- Lid of a small folding quadcopter; carries four fold-down rotor wings, a push key and the flight board. 100,000 a year.
- Datum: middle of the top face, z up, front toward -y.
- Wings: one per side, hinge axis 29.7 mm out and 5 mm down, swinging 90° down from level. Each has a knuckle 29 mm long, 2.6 mm in radius, with a flat stop face 29.3 mm out, 0.4 to 2.4 mm below the top.
- Hinge pins: 1.5 mm, one from each end, undersides of their heads 18.3 mm from the hinge's middle.
- Spring leg, 0.5 mm wire: at x = 3.1 on the front side and its quarter turns, pushing up at 3.5 mm down. Two 0.8 mm wires cross at the middle.
- Load per wing: 17 N mm into the open stop.
- Key: 13.2 mm square, corners 2.8 mm, turned 45°, centred at y = -11.25; its flange rests 3.6 mm down.
- Flight board: top face 8.7 mm down, 1.6 mm holes at (±15, ±15).
- Shell below: 56 mm square rim 6.5 mm down; screw seats 8 mm down at (-4, -23) and its quarter turns.

The hinges decide this moulding. Each wing needs two eyes, and eight side-drawn bores would make the tool dear. So a pocket from above and slots from below meet around each 1.6 mm eye, and the ABS part draws straight.

- The lugs leave 29.4 mm between them, 0.2 mm of play at each end of the knuckle.
- Between them the ledge ends in a lip 29.3 mm out. Its lower edge is 2.8 mm above the axis, so it takes up to 17 / 2.8 = 6 N. A 1.6 mm gusset ties each lug to the floor.
- The top is a lattice of 1.5 mm ribs over cells 2.2 mm deep and a 1 mm floor, stiff for little mass.
- The front cell is cut through as the key's guide, 13.6 mm square, at least 0.2 mm clear all round.
- Eight bosses with 1.12 mm pilots take 1.4 mm thread-forming screws for board and shell.
- Notches pass the wires and seat the spring legs.

The model, in CadQuery:

```python
"""Top cap."""

import math
import cadquery as cq

WALL = 1.0
DRAFT, PIN_DRAFT = 1.0, 0.6
SIDES = (0, 90, 180, 270)
HEIGHT = 72
PANEL, PANEL_TOP, PANEL_DEPTH, LAND = 56, 48.8, 6.5, 0.8
CORNER, CORNER_TOP, EDGE_ROUND = 2.5, 2.0, 0.5
BEVEL = (PANEL - PANEL_TOP) / 2 / (PANEL_DEPTH - LAND)
NODE, LATTICE_RIB, NODE_ROUND, TIP_ROUND = 11.25, 1.5, 2.4, 0.5
SCREW_SHORT = 5
PILOT = 1.12
BOSS = 3.3
TIP_ROOM = 0.6
LEAD_IN = 0.3
HINGE_Y = 29.7
HINGE_DROP = 5
KNUCKLE = 29
EYE = 1.7
BARREL = 2.6
STOP_Y, END_PLAY, SWING_GAP = 29.3, 0.25, 0.2
WIRE_GATE = 3
LUG_GUSSET, LUG_GUSSET_TO = 1.6, 19
LEDGE, LEDGE_ROOT, LUG_TIP = 36, 0.3, (31.7, 1.6)
LUG_X = (KNUCKLE + 2 * END_PLAY + LEDGE) / 4
LUG_EYE, LUG_CHIN = 1.8, 0.5
LUG_POCKET = (1.2, 2.7)  # walls of 1.0
PIN_FREE = 1.6
SPRING_WIRE = 0.5
SPRING_R = 1.25
SPRING_X = 3.1
LEG_SLOT = 1.2
SPRING_SEAT = SPRING_R + SPRING_WIRE / 2 - HINGE_DROP
CAP_FRAME, CAP_POCKET = 22.1, 2.2
CAP_FLOOR = CAP_POCKET + WALL
CAP_CORING, CAP_BOSS_END = 1.4, 8
CAP_SCREW = (-4, -23)  # one under each hinge
BUTTON = 13.2
BUTTON_ROUND = 2.8
BUTTON_PLAY = 0.2
PCB = 0.8
BOARD_TOP = 63.3
BOARD_SCREW = 15


def corners(at):
    return [(x * at, y * at) for x in (-1, 1) for y in (-1, 1)]


def pinwheel(x, y):
    return [(x, y), (-y, x), (-x, -y), (y, -x)]


def squares(rows):
    """A solid through rounded squares: height, side, corner radius."""
    sections = [
        cq.Sketch().rect(side, side).vertices().fillet(radius).reset().moved(cq.Location((0, 0, z)))
        for z, side, radius in rows
    ]
    return cq.Workplane("XY").placeSketch(*sections).loft(ruled=True)


def posts(places, d, start, end, taper=DRAFT):
    """Round bosses or core pins, d across at their root."""
    return (
        cq.Workplane("XY", origin=(0, 0, start))
        .pushPoints(places)
        .circle(d / 2)
        .extrude(end - start, taper=taper)
    )


def pilots(places, mouth, end, d=PILOT, lead=LEAD_IN):
    """Drafted pilot holes for screws, along z, with a lead-in at their mouth."""
    way = math.copysign(1, end - mouth)
    narrowing = abs(end - mouth) * math.tan(math.radians(PIN_DRAFT))
    hole = (
        cq.Workplane("XZ")
        .polyline([(0, mouth), (d / 2 + lead, mouth), (d / 2, mouth + way * lead), (d / 2 - narrowing, end), (0, end)])
        .close()
        .revolve(360, (0, 0, 0), (0, 1, 0))
        .val()
    )
    return cq.Workplane("XY").pushPoints(places).eachpoint(lambda place: hole.moved(place))


def block(size, at, start, end, taper=DRAFT, radius=0):
    """A drafted block or pocket, of that size at its root."""
    sections = []
    for z, inset in ((start, 0), (end, abs(end - start) * math.tan(math.radians(taper)))):
        width, depth = (side - 2 * inset for side in size)
        section = cq.Sketch().rect(width, depth)
        if radius:
            section = section.vertices().fillet(radius - inset).reset()
        sections.append(section.moved(cq.Location((at[0], at[1], z))))
    return cq.Workplane("XY").placeSketch(*sections).loft(ruled=True)


def gussets(outline, x, thickness):
    """Two drafted ribs under a panel, at x each side of the middle. The outline is in y and z."""
    ribs = cq.Workplane("YZ").polyline(outline).close().extrude(PANEL / 2, both=True)
    return [ribs.intersect(block((thickness, 2 * PANEL), (side * x, 0), 0, -PANEL_DEPTH - 1)) for side in (-1, 1)]


def all_round(shape, turns=SIDES):
    return cq.Workplane("XY").newObject([shape.val().rotate((0, 0, 0), (0, 0, 1), turn) for turn in turns])


def panel():
    """The bevelled square of cap and wing, its top at z = 0."""
    body = squares([(-PANEL_DEPTH, PANEL, CORNER), (LAND - PANEL_DEPTH, PANEL, CORNER), (0, PANEL_TOP, CORNER_TOP)])
    return body.faces(">Z").edges().fillet(EDGE_ROUND)


def panel_room(ceiling, wall=WALL):
    """What a wall of that thickness leaves inside the bevelled square."""
    knee = LAND - PANEL_DEPTH - wall * math.tan(math.atan(BEVEL) / 2)
    side = PANEL - 2 * wall
    return squares([(-PANEL_DEPTH - 1, side, CORNER - wall), (knee, side, CORNER - wall),
                    (ceiling, side - 2 * BEVEL * (ceiling - knee), CORNER - wall)])


def lattice(frame, depth, diamonds=SIDES):
    """The cells between two diagonals and a diamond: squares on their points and eight triangles."""
    inset = LATTICE_RIB / math.sqrt(2)
    reach, half_base = NODE - inset, frame - NODE - inset
    diamond = (
        cq.Sketch()
        .polygon([(0, -inset), (-reach, -NODE), (0, -NODE - reach), (reach, -NODE), (0, -inset)])
        .vertices()
        .fillet(NODE_ROUND)
        .reset()
    )
    triangle = (
        cq.Sketch()
        .polygon([(0, -NODE - inset), (-half_base, -frame), (half_base, -frame), (0, -NODE - inset)])
        .vertices(">Y")
        .fillet(NODE_ROUND)
        .reset()
        .vertices("<Y")
        .fillet(TIP_ROUND)
        .reset()
    )
    square_cell = cq.Workplane("XY").placeSketch(diamond).extrude(-depth, taper=2 * DRAFT)
    triangle_cell = cq.Workplane("XY").placeSketch(triangle).extrude(-depth, taper=2 * DRAFT)
    cells = all_round(square_cell, diamonds)
    for x in (-NODE, NODE):
        cells = cells.add(all_round(triangle_cell.translate((x, 0, 0))))
    return cells


def ledge_top(y):
    """Height of the cap's sloping hinge ledge at a distance y from the middle."""
    root = PANEL_TOP / 2 - EDGE_ROUND
    return -LEDGE_ROOT - (LUG_TIP[1] - LEDGE_ROOT) * (y - root) / (LUG_TIP[0] - root)


def ledge():
    """The cap's half of the front hinge: a sloping ledge between two lugs."""
    root, z = PANEL_TOP / 2 - EDGE_ROUND, -HINGE_DROP
    slant = LUG_EYE / math.sqrt(2)
    return (
        cq.Workplane("YZ")
        .polyline([(-HINGE_Y, z - LUG_EYE), (WALL / 2 - PANEL / 2, -PANEL_DEPTH), (-root, -CAP_CORING), (-root, -LEDGE_ROOT),
                   (-LUG_TIP[0], -LUG_TIP[1]), (-LUG_TIP[0], -LUG_TIP[1] - LAND), (-HINGE_Y - LUG_EYE, z)])
        .threePointArc((-HINGE_Y - slant, z - slant), (-HINGE_Y, z - LUG_EYE))
        .close()
        .extrude(LEDGE, both=True)
        .intersect(block((LEDGE + 0.1, PANEL), (0, -HINGE_Y), z - BARREL, 0))
    )


def lug_eye(x):
    """What forms a lug's eye in the line of draw: its pocket runs down round the pin's underside, and a slot from below arches over the pin in both its walls."""
    z, reach = -HINGE_DROP, 2 * EYE
    between = block((LUG_POCKET[0], 2 * reach), (x, -HINGE_Y), 0, z - reach)
    upper, lower = (
        cq.Workplane("YZ", origin=(x, -HINGE_Y, z + way * reach / 2))
        .slot2D(reach + PIN_FREE, PIN_FREE, 90)
        .extrude((LEDGE - KNUCKLE) / 4, both=True)
        for way in (1, -1)
    )
    chin = block((LUG_X, reach), (x, -HINGE_Y - reach / 2), z - reach, z - LUG_CHIN, 0)  # the walls end blunt in front of the pin
    pocket = block(LUG_POCKET, (x, -STOP_Y), 0, z + EYE)
    return pocket.union(upper.intersect(between)), lower.union(chin).cut(between)


def make_top_cap():
    """Ribbed lid that carries the four hinges, the button and the flight board. Origin: the middle of its top face."""
    z, gap = -HINGE_DROP, KNUCKLE + 2 * END_PLAY
    back = HINGE_Y - BARREL - SWING_GAP
    board_z = BOARD_TOP - HEIGHT
    cap = (
        panel()
        .union(all_round(ledge()))
        .cut(panel_room(-CAP_CORING))
        .union(block((2 * (CAP_FRAME + WALL),) * 2, (0, 0), -WALL, -CAP_FLOOR, radius=WALL))
    )
    # a gusset ties each lug to the floor of the cells
    for rib in gussets([(-PANEL / 2, -PANEL_DEPTH), (-PANEL_TOP / 2, -PANEL_DEPTH), (-LUG_GUSSET_TO, -CAP_FLOOR), (-LUG_GUSSET_TO, -WALL), (-PANEL / 2, -WALL)],
                       LUG_X, LUG_GUSSET):
        cap = cap.union(all_round(rib.intersect(panel_room(-WALL, WALL / 2))))
    # between the lugs the wall steps in and the ledge ends in the wing's stop
    step = block((gap + 2 * WALL, 2 * (WALL + SWING_GAP)), (0, -back), ledge_top(back) - WALL, -PANEL_DEPTH)
    cap = (
        cap.union(all_round(step.intersect(panel())))
        .cut(all_round(block((gap, 2 * BARREL + 1), (0, -back - BARREL - 0.4), z - BARREL, z + BARREL + SWING_GAP)))
        .cut(all_round(block((gap - 0.1, 2 * BARREL), (0, -STOP_Y - BARREL), z, 0, 0)))
    )
    for side in (-1, 1):
        for room in lug_eye(side * LUG_X):
            cap = cap.cut(all_round(room))
    # notches for the motor leads and the spring's leg
    cap = cap.cut(all_round(block((WIRE_GATE, 2 * BARREL), (0, -back), z - BARREL, z + EYE)))
    cap = cap.cut(all_round(block((LEG_SLOT, 2 * BARREL), (SPRING_X, -back), z - BARREL, SPRING_SEAT)))
    # sunken cells; the front one is the button's guide
    cap = cap.cut(lattice(CAP_FRAME, CAP_POCKET, SIDES[1:]))
    guide = block((BUTTON + 2 * BUTTON_PLAY,) * 2, (0, 0), 0, -CAP_FLOOR, -DRAFT, BUTTON_ROUND + BUTTON_PLAY)
    cap = cap.cut(guide.rotate((0, 0, 0), (0, 0, 1), 45).translate((0, -NODE, 0)))
    # bosses for the flight board and for the upper flare
    for places, root, end, through in ((corners(BOARD_SCREW), -CAP_FLOOR, board_z, PCB), (pinwheel(*CAP_SCREW), -CAP_CORING, -CAP_BOSS_END, WALL)):
        bosses = posts(places, BOSS, root, end).cut(block((2 * CAP_FRAME + WALL,) * 2, (0, 0), -CAP_FLOOR, 0, 0))
        cap = cap.union(bosses).cut(pilots(places, end, end - through + SCREW_SHORT + TIP_ROOM))
    return cap


result = make_top_cap()
```
